On a small boat thruster the propeller's push has to pass from its hub into the shaft, and the shaft has no square shoulder. A washer makes the link.

Datum: the large end of the shaft's ramp, plus aft.

- Shaft: 11.92 mm up to the datum, then a 30° ramp (to the axis) down to 9.945 mm.
- Hub: aluminium with a hard anodised skin, 19 mm across, front face at +3.0. A drive-pin slot 15.6 mm long is open in that face and should be covered.
- A fixed neck, 19 mm across, ends at -1.0; the washer turns beside it.
- Load: 294 N forward, plus the clamping of the propeller nut.
- Sea water and sand.
- It comes off by hand when the seals are changed, after the drive pin has been driven out. The pin, 3 mm thick and 14 mm long, is pressed across the shaft at +5.0.
- 500 a year.

The washer turns a ramp into a flat seat. It is 316, like a wet part that is clamped hard and taken off again should be, and is turned from bar with cone and bore in the same holding.

- The cone opens from the 10 mm bore to 11.92 mm at the front face, at the ramp's own 30°. It seats on a ring of 33 mm² seen along the axis, so 294 N gives 9 MPa and leaves room for the nut's clamping.
- The bore clears the shaft by 0.055 mm on the diameter, so the cone does the centring and the washer slides off once the drive pin is out.
- It is 3 mm thick, which sets the hub's face where it belongs and keeps 1 mm from the fixed neck.
- At 19 mm across it is flush with hub and neck, and it covers the pin slot.
- The outer edges are broken by 0.3 mm.

CAD program (build123d, mm):

```python
"""Thrust washer. Its cone seats on the shaft's ramp."""

from math import radians, tan
from build123d import *

EDGE = 0.3  # broken edge
TAIL_BEARING = (12, 28, 8, 17.1)  # 6001: bore, outside, width, inner ring
G6 = 0.02
CHROME = 0.03
TRACK_D = TAIL_BEARING[0] - G6 - 2 * CHROME  # as ground, before plating
SEAT_D = 10
SEAT_AT = 185
SEAL_RAMP = 30  # degrees: the DIN 3760 lead-in for the lips, on which the thrust washer seats
HUB_D = 19
HUB_AT = 188


def half_section(points):
    """The half section of a turned piece, from (diameter, z) corners."""
    with BuildSketch(Plane.XZ) as section:
        Polygon(*[(d / 2, z) for d, z in points], align=None)
    return section.sketch


def ring_line(bore, outside, width, edge=EDGE):
    """Corners of a plain ring with its four edges broken."""
    return [(bore + 2 * edge, 0), (outside - 2 * edge, 0), (outside, edge), (outside, width - edge),
            (outside - 2 * edge, width), (bore + 2 * edge, width), (bore, width - edge), (bore, edge)]


WASHER_T = HUB_AT - SEAT_AT
WASHER_CONE = [(TRACK_D, 0), (SEAT_D, (TRACK_D - SEAT_D) / 2 / tan(radians(SEAL_RAMP)))]

line = [*WASHER_CONE[::-1], *ring_line(SEAT_D, HUB_D, WASHER_T)[1:-1]]
with BuildPart() as washer:
    revolve(half_section(line), Axis.Z)

result = washer.part
```
